One gear drives both jaws of an electric gripper, by two racks on opposite sides. Datum: the gear's lower end, on its axis, z up.
- Gearhead shaft, from above: 3.97 mm across, ending at z 2, with a flat 1.485 mm from the axis between z 2 and 10. Above the flat it is round.
- Bearing below: bore 6, from z -0.2 to 3.8. Its outer ring is already pressed in, so the gear must slip into the inner ring blind.
- Racks: module 0.5, 20°, 5 high from z 4.1 to 9.1, tooth lines 4.15 from the axis. They are pushed into mesh from below.
- One turn must move each rack 25.1 mm.
- Torque 0.85 N m both ways, 1.1 N m at the peak, at up to 84 rpm; at times one rack alone takes it all.
- With its shaft, the gear is lowered through a 10 mm bore.
- Greased, 0 to 40 °C, 1,500 a year.

A rack travel of 25.1 mm a turn means a pitch radius of 4 mm, so 16 teeth of module 0.5. The racks stand 0.15 mm further out, which a profile shift of 0.3 fills. The shift also keeps so small a gear from being undercut and leaves 1.5 mm between tooth root and bore. The tip diameter is 9.3 mm and passes the 10 mm bore.

Teeth and bearing journal are one piece, 10 mm long, so they share one axis. The journal is ground to 5.99 mm and slips into the inner ring, with a chamfer to find it. Its wall is only 1 mm thick, which calls for a hard skin over a tough core: 16MnCr5, turned, hobbed and case hardened.

The bore is broached with a flat that carries the torque over 8 mm, and retaining compound takes up the play. The shaft's round part stops the gear, but only after it has entered the bore's 4.6 mm wide lead-in by 0.3 mm. So the gear sits 0.3 mm higher on the shaft than drawn. This does no harm: the journal still stands 3.5 mm deep in the bearing, and full teeth meet 4.2 mm of each rack's 5 mm. The lower ends of the teeth are bevelled 0.6 mm to let the racks in.

CAD program (CadQuery, mm):

```python
"""Pinion."""

from math import acos, cos, pi, radians, sin, sqrt, tan
import cadquery as cq

LEAD_IN = 0.3
MODULE, TEETH, SHIFT, PRESSURE_ANGLE, BACKLASH = 0.5, 16, 0.3, 20, 0.02
PITCH_R, TOOTH_PITCH = MODULE * TEETH / 2, pi * MODULE
PINION_TIP_R = PITCH_R + (1 + SHIFT) * MODULE
PINION_FACE, TOOTH_LEAD_IN = 6, 0.6
BEARING_BORE = 6
BEARING_W = 4
JOURNAL = BEARING_BORE - 0.01
PINION_L = BEARING_W + PINION_FACE
SHAFT_D = 4
SHAFT_FLAT = 1.5


def flatted(d, flat):
    y = sqrt((d / 2) ** 2 - flat**2)
    return cq.Workplane("XY").moveTo(flat, -y).lineTo(flat, y).threePointArc((-d / 2, 0), (flat, -y)).close()


def pinion_teeth():
    """Involute teeth, the first on +x."""
    base, root = PITCH_R * cos(radians(PRESSURE_ANGLE)), PINION_TIP_R - 2.25 * MODULE
    involute = lambda r: tan(acos(base / r)) - acos(base / r)
    thick = TOOTH_PITCH / 2 + 2 * SHIFT * MODULE * tan(radians(PRESSURE_ANGLE)) - BACKLASH
    half = lambda r: thick / (2 * PITCH_R) + involute(PITCH_R) - involute(max(r, base))
    polar = lambda r, angle: (r * cos(angle), r * sin(angle))
    spot = lambda r, side, turn: polar(r, turn + side * half(r))
    radii = [base + (PINION_TIP_R - base) * k / 5 for k in range(6)]
    step = 2 * pi / TEETH
    wheel = cq.Workplane("XY", origin=(0, 0, BEARING_W)).moveTo(*spot(root, -1, 0))
    for k in range(TEETH):
        turn = k * step
        wheel = (
            wheel.lineTo(*spot(base, -1, turn))
            .spline([spot(r, -1, turn) for r in radii[1:]], includeCurrent=True)
            .threePointArc(polar(PINION_TIP_R, turn), spot(PINION_TIP_R, 1, turn))
            .spline([spot(r, 1, turn) for r in radii[-2::-1]], includeCurrent=True)
            .lineTo(*spot(root, 1, turn))
            .threePointArc(polar(root, turn + step / 2), spot(root, -1, turn + step))
        )
    return wheel.close()


teeth = pinion_teeth().extrude(PINION_FACE)
bore = flatted(SHAFT_D, SHAFT_FLAT).extrude(PINION_L)
lead_in = (
    cq.Workplane("XZ", origin=(0, 0, BEARING_W))
    .polyline([
        (PINION_TIP_R - TOOTH_LEAD_IN, 0),
        (PINION_TIP_R + TOOTH_LEAD_IN, 0),
        (PINION_TIP_R + TOOTH_LEAD_IN, 2 * TOOTH_LEAD_IN),
    ])
    .close()
    .revolve(360, (0, 0, 0), (0, 1, 0))
)
pinion = (
    cq.Workplane("XY")
    .circle(JOURNAL / 2)
    .extrude(BEARING_W)
    .faces("<Z")
    .edges()
    .chamfer(LEAD_IN)
    .union(teeth)
    .cut(lead_in)
    .cut(bore)
    .faces(">Z")
    .workplane(origin=(0, 0, PINION_L))
    .cskHole(2 * (SHAFT_FLAT - 0.1), SHAFT_D + 2 * LEAD_IN, 90, PINION_L)
)

result = pinion
```
